- Sits on the pivot shaft of a robot's swing arm, on each side of the arm, and gives the seal a surface to run on.
- Datum: the outer face of the tapered roller bearing's inner ring (40 mm bore), against which it is clamped.
- The shaft is 39.98 mm in diameter and does not turn. It is pushed in through the collar.
- The seal, for a 50 mm shaft and 7 mm wide with a dust lip, is pressed into the arm; it ends flush with the arm's face, 7.5 mm from the datum.
- The next face, of the fork, the shaft's shoulder or another collar, must stay 5 mm clear of the arm.
- The bearing's preload, 8 kN, passes through the collar.
- Motion: 15 degrees to and fro, always over the same strip. Mud, grit and water.
- 720 a year.

A seal that rocks over the same few millimetres, with grit at its lip, soon wears a groove in soft steel, and rust would cut the lip. So the running surface is a separate hardened ring of 420 stainless, which is replaced instead of the shaft.

The seal sets the outside at 50 mm, ground. The length is 7.5 mm to the arm's face plus the 5 mm gap, 12.5 in all. The bore is 40.1, so it slides over the shaft by hand; clamping holds it still.

It also works as a spacer. Inside its 1 mm chamfers each end face has about 420 mm2, so 8 kN presses with only 19 MPa. The outer chamfers lead it into the seal without cutting the lip. It is the same from both ends and cannot go in the wrong way round.

The model, in CadQuery:

```python
"""Pivot collar."""

import cadquery as cq

AXLE_D = 40
COLLAR_L = 12.5

result = (
    cq.Workplane("XY")
    .circle(25)
    .circle(AXLE_D / 2 + 0.05)
    .extrude(COLLAR_L)
    .edges("%CIRCLE")
    .chamfer(1)
)
```
